- Two of these run the full length of a ceiling fan unit and carry its fan deck from end wall to end wall.
- Datum: the beam's top face at mid-length.
- Clear length between the sheets at the two ends: 1171 mm. The joint there is on the centre line, 7 mm down.
- The deck's middle bridge lies on top and is joined at ±63 mm; plates are joined at ±95.5 and ±300 mm.
- The beam is slid lengthwise through two windows in the bridge's flanges, 42 mm wide and 21 mm high below the datum.
- Fan and deck weigh about 10 kg. The bridge also hangs from the roof, but for strength take 50 N at mid-length of each beam.
- The fan turns at 19.2 Hz, so stiffness matters. With the bridge hung from the roof, the deck's lowest mode is 29 Hz.
- Dry indoor air, 5 to 40 °C. We need 3,000 a year.

A channel open downwards gives a flat top for the deck and depth against bending. At 40 x 20 mm it passes the 42 x 21 mm windows with 1 mm to spare at each side and below.

I use 1 mm galvanised steel DX51D, laser-cut and folded. Steel is three times as stiff as aluminium, and the zinc protects it without painting.

With the roof's help ignored, 50 N at mid-length gives 50 x 1171 / 4 = 14,600 Nmm. The section modulus is about 210 mm³, so the stress is 70 MPa; this sheet usually yields above 140 MPa.

For stiffness the roof's help is needed. With a second moment of area of about 3,100 mm⁴, the beam alone would sag 50 x 1171³ / (48 x 210,000 x 3,100) = 2.6 mm and bounce at about 10 Hz, below the fan's 19.2 Hz. Hung from the roof, the deck is at 29 Hz, so the fan must not run before the bridge is fixed there.

At each end the top is folded down into a tab 35 mm wide and 18 mm deep, which is riveted to the end wall. The channel's sides stop 2.5 mm short of the tab's outer face, so that the folds don't run into each other. The tab's 3.3 mm hole lies 7 mm down, clear of the bend. Six more holes along the top take the deck's rivets.

The part in OpenSCAD (millimetres):

```openscad
// Beam.

$fn = 96;

SHEET = 1;
BEND_R = 1;
FOLD = SHEET + BEND_R;  // from an outside face to the end of its bend
SETBACK = FOLD + 0.5;  // flanges end this far short of a corner
RIVET_HOLE = 3.3;
LENGTH = 1175;
END_RIVET_Z = 137;
DECK_Z = 145;
DECK_L = 640;
BEAM_W = 40;
BEAM_H = 20;
BRIDGE_W = 150;
BRIDGE_PLAY = 0.5;
PLATE_L = (DECK_L - BRIDGE_W) / 2 - BRIDGE_PLAY;

length = LENGTH - 4 * SHEET;
eps = 0.01;

// Rectangle below y = 0 with its two top corners rounded.
module rounded_top(width, depth, r) {
    hull() {
        for (x = [-1, 1])
            translate([x * (width / 2 - r), -r])
                circle(r);
        translate([-width / 2, -depth])
            square([width, depth - r]);
    }
}

// Section of a sheet bent into a channel that opens downwards.
module channel(width, depth) {
    difference() {
        rounded_top(width, depth, FOLD);
        translate([0, -SHEET])
            rounded_top(width - 2 * SHEET, depth - SHEET + eps, BEND_R);
    }
}

module punch() {
    translate([0, 0, -4])
        cylinder(d = RIVET_HOLE, h = 7);
}

module bridge_rivets() {
    for (side = [-1, 1])
        translate([side * (BRIDGE_W - 24) / 2, 0, 0])
            punch();
}

module plate_rivets() {
    for (side = [-1, 1], end = [-1, 1])
        translate([side * (DECK_L - PLATE_L) / 2 + end * (PLATE_L - 40) / 2, 0, 0])
            punch();
}

module end_rivets() {
    for (side = [-1, 1])
        translate([side * LENGTH / 2, 0, END_RIVET_Z - DECK_Z + SHEET])
            rotate([0, side * 90, 0])
                punch();
}

module beam() {
    difference() {
        union() {
            rotate([90, 0, 90])
                linear_extrude(height = length - 2 * SETBACK, center = true)
                    channel(BEAM_W, BEAM_H);
            // tabs for the end walls
            rotate([90, 0, 0])
                linear_extrude(height = BEAM_W - 2 * SETBACK, center = true)
                    channel(length, BEAM_H - FOLD);
        }
        bridge_rivets();
        plate_rivets();
        end_rivets();
    }
}

beam();
```
